- Encloses the rising tail of a lifting screw, keeping dirt off it and hands away.
- Datum: the cover's top face, on the screw's axis.
- Moving tail: a 54 mm collar that rises to 160 mm at full retraction.
- Foot: stands on the cover inside a 6 mm thick steel flange with a 65.3 mm bore, and is joined to it.
- Flange screws: four, on a 79 mm circle, with 9 mm washers.
- Top: closed by a separate 2 mm steel disc. Room above the datum is 200 mm.
- No working load; knocks and dust in a workshop.
- 300 a year.

This is a guard with no load, so stock tube sawn square is enough. S235 welds readily to the steel flange and top disc, and the assembly is painted after welding.

I take 65 mm tube with a 3 mm wall. It drops into the flange with 0.3 mm play. Its 59 mm bore clears the collar by 2.5 mm all round. Outside, 2.5 mm remains to the screws' washers, so the welds have to lie between the screws.

The length is 163 mm. At full retraction the collar stops 3 mm below the top disc. With the disc on, the guard stands 165 mm high, inside the 200 mm allowed. The tube has no holes or formed ends.

The part in build123d (millimetres):

```python
"""Protection tube."""

from build123d import *

Z_RIM = 155
Z_TOP = 333
COVER_T = 12
COVER_SHIM_T = 1
Z_COVER = Z_RIM + COVER_SHIM_T + COVER_T
TUBE_WALL = 3
TUBE_CAP_T = 2
TUBE_D, TUBE_L = 65, Z_TOP - TUBE_CAP_T - Z_COVER
ON_FLOOR = (Align.CENTER, Align.CENTER, Align.MIN)

with BuildPart() as tube:
    Cylinder(TUBE_D / 2, TUBE_L, align=ON_FLOOR)
    Hole(TUBE_D / 2 - TUBE_WALL)

result = tube.part
```
